Gas leaves our furnace's hot vessel through a tube in the middle of its rear head; the vacuum pump draws on the same tube when the vessel is cold.

Datum is the outer face of the head, 5 mm thick, on the vessel's axis. The head's hole is cut to suit the tube. From 65 to 265 the tube crosses the lining in a 58 hole, whose rear half holds 15 of soft packing all round. A sheet cover with a 48 hole ends at 426. At 439 a threaded socket, 30 outside and 16 bore, is welded to the tube's end.

Socket, elbow and hose hang on it with about 4 N, at 470. The head reaches 950 °C and pushes the tube some 20 rearward as the vessel grows. The vessel also rises on its supports, which lifts the tube about 6 where it is packed. Purge flow is at most 30 l/min; the pump draws up to 100. One per furnace, 15 a year.

Plain tube, sawn to length, does this job. The front end sits in the head at up to 950 °C, so it is stainless 310.

The outside diameter is 28. That leaves exactly 15 for packing in the 58 hole, and a 1 mm ledge under the 30 socket for the weld. The 24 bore is wider than the socket's 16, so the tube never throttles the flow.

Length is 450: 439 from the head's face to the socket, 5 through the head and 6 inside it, so that the weld has tube on both sides. The socket then lies behind the sheet cover, where its fitting can be reached.

The 2 mm wall is checked for creep, since the tube hangs from its hot end. Fittings and own weight give (4 × 470 + 5.6 × 220)/990 = 3 N/mm², about half of what makes this steel creep 1 % in 1,000 hours at 950 °C. The packing gives no support then: the hot tube has risen off its lower half, and the upper half presses it down, 215 − 20 = 195 from the head. How hard is not known; 3 × 990/195 = 15 N would use up the other half, so the packing must yield 6 under less than that. Try this on a piece of it before the first furnace is built.

The model, in build123d:

```python
"""Exhaust tube. z = 0 is its rear end, at the socket; the head's outer face lies at z = 439."""

from build123d import *

UP = (Align.CENTER, Align.CENTER, Align.MIN)
EXHAUST_D = 28
EXHAUST_WALL = 2
EXHAUST_L = 450


def disc(d, z0, z1, at=(0, 0), mode=Mode.ADD):
    with Locations((*at, z0)):
        Cylinder(d / 2, z1 - z0, align=UP, mode=mode)


def ring(outer, inner, z0, z1, mode=Mode.ADD):
    turned([(inner / 2, z0), (outer / 2, z0), (outer / 2, z1), (inner / 2, z1)], mode)


def turned(profile, mode=Mode.ADD):
    """Revolves a list of (radius, z) about z."""
    with BuildSketch(Plane.XZ) as section:
        Polygon(*profile, align=None)
    revolve(section.sketch, axis=Axis.Z, mode=mode)


outer = EXHAUST_D
inner = EXHAUST_D - 2 * EXHAUST_WALL
length = EXHAUST_L

with BuildPart() as tube:
    ring(outer, inner, 0, length) if inner else disc(outer, 0, length)

result = tube.part
```
